The torch of a cutting carriage hangs on a vertical post that is wound up and down. This piece guides and clamps that post, and tilts with it on the arm.

Datum: the tilt axis, along x; y forward, z up. The arm's cheek bears on the plane x = 0 from the +x side, with a 28 mm round face. A 10 mm pivot bolt passes through both, and a lever draws them together with 2.5 kN.

The post is 22 mm, its axis at y −35. A rack on its rear is 6.35 wide and stands 15.5 mm from the post's axis. The pinion, 12.6 mm over its teeth, lies along x at y −54.8, from x −8.8 to 12. It runs in an M14 × 1 bush that enters from −x and seats at x −19.

About 2 kg hangs up to 140 mm from the tilt axis. Outdoor use, spatter. 3,000 a year.

Guide, pinion housing and tilt cheek point three ways, which suits a die casting in A380 with two slides. The guide and housing bores are cored, then reamed or tapped.

The guide is 58 mm long on a 22 mm post, so the overhung torch doesn't make it bind. A broached way, 6.55 mm wide and 0.7 mm deeper than the rack, lets the rack through.

Clamping has to leave the pinion's mesh alone. The sleeve is therefore milled open only above and below the pinion, beyond 12 mm from its axis. An M5 screw through each pair of lugs squeezes the post there, and the housing in the middle stays closed.

The cheek is 28 mm across and recessed to 20, so only its rim bears. At a mean radius of 12 mm and friction of 0.15, 2.5 kN holds 4.5 N·m. The hanging weight asks for 20 N × 0.14 m = 2.8 N·m.

The part in build123d (millimetres):

```python
"""Post sleeve."""

import math
from functools import cache
from typing import NamedTuple
from build123d import *

class Drilling(NamedTuple):
    """A machined hole: depth at full diameter; thread is the tapped length, and d is then the major diameter."""

    at: tuple
    along: tuple
    d: float
    depth: float
    thread: float = 0
    fine: float = 0
    reamed: bool = False
    flat: bool = False
    lead_in: float = 0

    @property
    def pitch(self):
        return self.fine or COARSE[self.d]

    @property
    def core(self):
        return round(self.d - self.pitch + 0.01, 1) if self.thread else self.d


class Gear(NamedTuple):
    """An involute gear; worm_d is the pitch diameter of the single-start worm that drives a worm wheel."""

    module: float
    teeth: int
    width: float
    shift: float = 0
    backlash: float = 0.1
    worm_d: float = 0

    @property
    def helix(self):
        return math.asin(self.module / self.worm_d) if self.worm_d else 0

    @property
    def pitch_d(self):
        return self.module * self.teeth / math.cos(self.helix)

    @property
    def tip_d(self):
        return self.pitch_d + 2 * self.module * (1 + self.shift)

    @property
    def root_d(self):
        return self.tip_d - 4.5 * self.module

    @property
    def lead(self):
        return math.pi * self.pitch_d / self.teeth


COARSE = {2.5: 0.45, 3: 0.5, 4: 0.7, 5: 0.8, 6: 1, 8: 1.25, 10: 1.5}
UP, DOWN, RIGHT, LEFT, FRONT, REAR = (0, 0, 1), (0, 0, -1), (1, 0, 0), (-1, 0, 0), (0, 1, 0), (0, -1, 0)
SIDES = (-1, 1)
STOCK = 0.5  # on machined faces of die castings
DRAFT = 1.5
CORE_DRAFT = 2
EYE_D = 28
EYE_T = 18
PIVOT_D = 10
RACK_PINION = Gear(1, 10, 20.8, shift=0.3)
PINION_TO_RACK = RACK_PINION.pitch_d / 2 + RACK_PINION.shift * RACK_PINION.module
PINION_START = -7
BARREL_D = 20
BARREL_L = 24
BARREL_THREAD = 14
POST_D = 22
POST_Y = -35
RACK_W = 6.35
RACK_H = 5
RACK_SEAT = 10.5
SLEEVE_D, SLEEVE_H, SLEEVE_LUG_Y, SLEEVE_LUG_Z, SLEEVE_LUG_X, SLEEVE_BARREL_X, RACK_WAY = 30, 58, -57, 22, 11, 5, 7


def frame(at, z, x=None):
    return Plane(at, x_dir=x, z_dir=z).location


def point(place, x=0, y=0, z=0):
    return tuple(round(v, 4) for v in (place * Pos(x, y, z)).position)


def way(place, direction=UP):
    return tuple(round(v, 6) for v in (place * Pos(direction)).position - place.position)


SLEEVE_BARREL = frame((SLEEVE_BARREL_X, POST_Y - (RACK_SEAT + RACK_H - RACK_PINION.module + PINION_TO_RACK), 0), LEFT, FRONT)


def outline(plane, corners, radius=0):
    with BuildSketch(plane) as sketch:
        Polygon(*corners, align=None)
        if radius:
            fillet(sketch.vertices(), radius)
    return sketch.sketch


def disc(plane, d, at=(0, 0)):
    with BuildSketch(plane) as sketch:
        with Locations(at):
            Circle(d / 2)
    return sketch.sketch


def oblong(plane, start, end, width):
    middle = (Vector(start) + Vector(end)) / 2
    with BuildSketch(plane) as sketch:
        SlotCenterPoint(middle, end, width)
    return sketch.sketch


def turn(section, place=Location(), mode=Mode.ADD):
    """Revolves a half section, given as (diameter, z) corners, about the z axis of place."""
    corners = [(d / 2, z) for d, z in section]
    sketch = outline(Plane(place * Plane.XZ.location), corners)
    revolve(sketch, Axis(place.position, Plane(place).z_dir), mode=mode)


def cone(place, d, length, draft, mode=Mode.ADD):
    """A boss or core pin that narrows from d by its draft."""
    turn([(0, 0), (d, 0), (d - 2 * length * math.tan(math.radians(draft)), length), (0, length)], place, mode)


def core_through(place, d, length):
    """The cored bore that two pins leave, with stock for boring to d."""
    mouth = d - STOCK
    waist = mouth - length * math.tan(math.radians(CORE_DRAFT))
    turn([(0, -length / 2), (mouth, -length / 2), (waist, 0), (mouth, length / 2), (0, length / 2)], place, Mode.SUBTRACT)


def drill(holes):
    for hole in holes:
        section = [(0, 0), (hole.d + 2 * hole.lead_in, 0)] + [(hole.d, hole.lead_in)] * bool(hole.lead_in)
        if hole.thread:
            section += [(hole.d, hole.thread), (hole.core, hole.thread)]
        section += [(hole.core, hole.depth), (0, hole.depth + (0 if hole.flat else 0.3 * hole.core))]
        turn(section, frame(hole.at, hole.along), Mode.SUBTRACT)


def sunk(place, z, d, depth, **how):
    """A hole that goes down the z axis of place from height z."""
    return Drilling(point(place, z=z), way(place, DOWN), d, depth, **how)


def screw_cores(place, top, under, d):
    """Two short pins that core a clamp screw's hole."""
    for z, along in ((top, DOWN), (-under, UP)):
        cone(place * frame((0, 0, z), along), d, abs(z) - 1, 3, Mode.SUBTRACT)


def barrel_core(place):
    cone(place * frame((0, 0, BARREL_L + STOCK), DOWN), BARREL_THREAD - 1.6, 30, 4.5, Mode.SUBTRACT)


def barrel_holes(place):
    return [sunk(place, BARREL_L + 1.5, BARREL_D + 1, 1.5, flat=True), sunk(place, BARREL_L, BARREL_THREAD, BARREL_L - PINION_START + 1, thread=12, fine=1, flat=True)]


def pivot_eye(at, toward, side):
    """One cheek of the lead tilt, with its arm, on one side of x = 0; only its rim bears on the other cheek."""
    extrude(disc(Plane.YZ, EYE_D, at), EYE_T, (side, 0, 0), taper=DRAFT)
    extrude(oblong(Plane.YZ, at, toward, EYE_D - 4), EYE_T / 2, (side, 0, 0), taper=CORE_DRAFT)
    cone(frame((0, *at), (side, 0, 0)), EYE_D - 8, EYE_T - 6, 3, Mode.SUBTRACT)


SLEEVE_SCREWS = [frame((0, SLEEVE_LUG_Y, s * SLEEVE_LUG_Z), RIGHT, FRONT) for s in SIDES]
SLEEVE_HOLES = [
    Drilling((0, POST_Y, -SLEEVE_H / 2), UP, POST_D, SLEEVE_H + 1, reamed=True, lead_in=0.5),
    Drilling((-EYE_T, 0, 0), RIGHT, PIVOT_D, 8, reamed=True, lead_in=0.3),
    *barrel_holes(SLEEVE_BARREL),
    *[sunk(place, SLEEVE_LUG_X, 5.5, SLEEVE_LUG_X) for place in SLEEVE_SCREWS],
    *[sunk(place, 0, 5, SLEEVE_LUG_X + 3.5, thread=SLEEVE_LUG_X + 2) for place in SLEEVE_SCREWS],
]
RACK_WAY_R, LUG_GAP_Z, SLEEVE_LUG_W = RACK_SEAT + RACK_H + 0.7, 12, 10.5


@cache
def cast_post_sleeve():
    with BuildPart() as sleeve:
        with Locations((0, POST_Y, 0)):
            Cylinder(SLEEVE_D / 2, SLEEVE_H)
        pivot_eye((0, 0), (POST_Y + 8, 0), -1)
        turn([(0, -11), (BARREL_D - 4, -11), (BARREL_D - 0.2, -9), (BARREL_D + 0.6, SLEEVE_BARREL_X), (BARREL_D - 0.4, BARREL_L + STOCK), (0, BARREL_L + STOCK)], SLEEVE_BARREL)
        for s in SIDES:
            extrude(oblong(Plane.YZ, (POST_Y - 8, s * SLEEVE_LUG_Z), (SLEEVE_LUG_Y, s * SLEEVE_LUG_Z), SLEEVE_LUG_W), SLEEVE_LUG_X, both=True, taper=CORE_DRAFT)
        core_through(Pos(0, POST_Y, 0), POST_D, SLEEVE_H)
        for s in SIDES:
            extrude(oblong(Plane.XY.offset(s * SLEEVE_H / 2), (0, POST_Y), (0, POST_Y - 11.5), 5.6), SLEEVE_H / 2 - 10, (0, 0, -s), taper=CORE_DRAFT, mode=Mode.SUBTRACT)
        barrel_core(SLEEVE_BARREL)
        for place in SLEEVE_SCREWS:
            screw_cores(place, SLEEVE_LUG_X, SLEEVE_LUG_X, 3.8)
    return sleeve.part


with BuildPart() as sleeve:
    add(cast_post_sleeve())
    drill(SLEEVE_HOLES)
    with Locations((0, POST_Y, 0)):
        Box(RACK_W + 0.2, RACK_WAY_R, SLEEVE_H, align=(Align.CENTER, Align.MAX, Align.CENTER), mode=Mode.SUBTRACT)
    for s in SIDES:
        extrude(oblong(Plane.XZ.offset(-POST_Y), (0, s * (LUG_GAP_Z + RACK_WAY / 2)), (0, s * SLEEVE_H), RACK_WAY), 40, REAR, mode=Mode.SUBTRACT)

result = sleeve.part
```
